- Doubler under the tail of a small quadcopter's main plate. It takes the screw heads and the scrapes of uneven ground.
- Positions from the midpoint between the rotors, x forward: two M3 x 12 screws at (-94, ±9.5) pass up through this part and the 3 mm main plate, into posts with 10 mm of thread. Their heads are 5.5 mm across.
- The main plate's rear edge runs from x = -97 at the centre to a point at (-100.5, ±7.5), then forward to (-96, ±13). Nothing may stand out beyond it.
- An antenna tube lies across the tail, its front at x = -103.5.
- In flight the posts carry mainly their share of a 1.3 kg pack, about 11 N each in the hardest climb.
- 2,000 a year, outdoors.

With so little flight load, this is a wear and bearing plate, and thin sheet will do. It is routed from 1.5 mm carbon-epoxy, which leaves 12 - 3 - 1.5 = 7.5 mm of screw in each post.

The rear edge repeats the main plate's, so the two form one thicker edge and clear the antenna tube. At the screws the front edge runs about 3 mm past the heads, and the part ends at x = -87 in the middle. More length would only add weight.

Each head bears on the sheet all round, with about 0.9 mm to spare at the nearest edge. The two holes are 3.2 mm, for easy fitting.

The model, in build123d:

```python
"""Rear lip."""

import math
from build123d import *

REAR_LIP_T = 1.5
M3_CLEAR = 3.2
TAIL_POST = (-94, 9.5)
TAIL = [(-90, 0, 3), (-92.5, 5, 1.5), (-100.5, 7.5, 1.2), (-96, 13, 3)]
NOSE = [(66.5, 15.5, 2), (71.5, 21.5, 3), (81.5, 18.5, 10), (88.5, 9.5, 1.5), (78, 8.5, 4), (77.5, 0, 0)]
LOBE = [(21, 20.3, 4), (29.5, 25.6, 2), (42.5, 18, 3)]
CHIN = [(69.5, 15.5, 2), (74.5, 21.3, 3), (83, 18, 8)]
MIDDLE_WAIST = [*[(-x, y, r) for x, y, r in LOBE[::-1]], *LOBE]
MIDDLE_EDGE = [(-97, 0, 0), (-97, 4.5, 1.5), (-100.5, 7.5, 1.2), TAIL[3], (-89.5, 13.5, 2), (-86, 18.3, 3), (-80, 18.3, 2), (-77, 15, 3), (-59, 15, 3), (-56, 18.3, 2),
               *MIDDLE_WAIST[:-1], (41, 18, 3), (42.5, 16, 2), *CHIN, *NOSE[3:]]
REAR_LIP_EDGE = [*MIDDLE_EDGE[:4], (-89, 13.5, 2), (-87, 6, 3), (-87, 0, 0)]


def pair(x, y):
    return [(x, y), (x, -y)]


def blend(before, corner, after, radius):
    """Start, middle and end of the arc that rounds a corner."""
    back, on = (before - corner).normalized(), (after - corner).normalized()
    half = math.radians(back.get_angle(on)) / 2
    reach = radius / math.tan(half)
    return corner + back * reach, corner + (back + on).normalized() * (radius / math.sin(half) - radius), corner + on * reach


def outline(corners):
    """A flat face through corners (x, y, radius)."""
    spots = [Vector(x, y) for x, y, _ in corners]
    arcs = [blend(spots[k - 1], spots[k], spots[(k + 1) % len(spots)], r) if r else (spots[k],) * 3 for k, (_, _, r) in enumerate(corners)]
    edges = []
    for last, arc, (_, _, r) in zip(arcs[-1:] + arcs, arcs, corners):
        edges.append(Edge.make_line(last[2], arc[0]))
        if r:
            edges.append(Edge.make_three_point_arc(*arc))
    face = Face(Wire(edges))
    return face if face.normal_at().Z > 0 else -face


def both_sides(half):
    """The whole of an outline that is symmetric about x; square ends on the centre line drop out."""
    return [c for c in half if c[1] or c[2]] + [(x, -y, r) for x, y, r in half[::-1] if y]


edge = REAR_LIP_EDGE
post = TAIL_POST
thickness = REAR_LIP_T

with BuildPart() as lip:
    with BuildSketch():
        add(outline(both_sides(edge)))
    extrude(amount=thickness)
    with Locations(*pair(*post)):
        Hole(M3_CLEAR / 2)

result = lip.part
```
